The rear of a grill burner rests on a cast pedestal and is held there by one screw. The front lies in a vee that sets its sideways position. Design the piece that joins the burner box to the pedestal.

Datum: the pedestal's top face, at the box's rear wall.

- The wall is flat 0.91 mm stainless from 20 mm below to 42 mm above the datum.
- The pedestal is 130 mm wide. It starts 19 mm behind the wall; its M6 thread is 33.1 mm behind it. The firebox wall is 50 mm behind.
- The burner must not roll about its front support.
- The screw must not pull the front out of its vee; allow 2.5 mm either way sideways.
- A ring terminal goes under the screw head.
- Carries about 15 N at 200 °C.
- 4,000 a year, two to each grill.

Rolling is stopped by width, so the foot is 116 mm wide on the 130 mm pedestal. Strength is no issue: 15 N over the 19 mm gap gives 285 N·mm on a section of 44.7 mm³, about 6 MPa.

The part is an angle of 1.52 mm stainless 304. Its 26 mm upright gives a broad area for spot welds on the box wall, and its foot reaches 40 mm back, 7 mm past the screw's centre, which leaves room for the terminal.

The screw hole is a slot, 12 mm long across the burner and 6.6 mm wide. An M6 screw can sit 3 mm off centre either way, so the front vee decides where the burner lies. Fore and aft the screw holds it to about 0.3 mm.

Laser cutting makes the outline and slot, one press-brake bend finishes the shape, and it is tumbled.

The part in FreeCAD (millimetres):

```python
"""Burner tab."""

import FreeCAD as App
import Part
from FreeCAD import Vector

THIN = 0.91
THICK = 1.52
BEND_R = 1.6
PEDESTAL_W = 130
BURNER_SCREW_Y = 152
BURNER_Y = 4
PAN_SIZE = (216, 228)

screw = BURNER_SCREW_Y - BURNER_Y - PAN_SIZE[1] / 2 - THIN


def nearest_edge(shape, point):
    return min(shape.Edges, key=lambda e: e.CenterOfMass.distanceToPoint(point))


width = PEDESTAL_W - 14
profile = Part.makePolygon([
    Vector(-width / 2, y, z)
    for y, z in [
        (0, 0),
        (screw + 7, 0),
        (screw + 7, THICK),
        (THICK, THICK),
        (THICK, 26),
        (0, 26),
        (0, 0),
    ]
])
tab = Part.Face(profile).extrude(Vector(width, 0, 0))
tab = tab.makeFillet(BEND_R, [nearest_edge(tab, Vector(0, THICK, THICK))])
tab = tab.makeFillet(BEND_R + THICK, [nearest_edge(tab, Vector(0, 0, 0))])

slot_r = 6.6 / 2
slot_x = 12 / 2 - slot_r
a = Vector(-slot_x, screw - slot_r, 0)
b = Vector(slot_x, screw - slot_r, 0)
c = Vector(slot_x, screw + slot_r, 0)
d = Vector(-slot_x, screw + slot_r, 0)
outline = Part.Wire([
    Part.LineSegment(a, b).toShape(),
    Part.Arc(b, Vector(slot_x + slot_r, screw, 0), c).toShape(),
    Part.LineSegment(c, d).toShape(),
    Part.Arc(d, Vector(-slot_x - slot_r, screw, 0), a).toShape(),
])
slot = Part.Face(outline).extrude(Vector(0, 0, THICK))

result = tab.cut(slot)
Part.show(result)
```
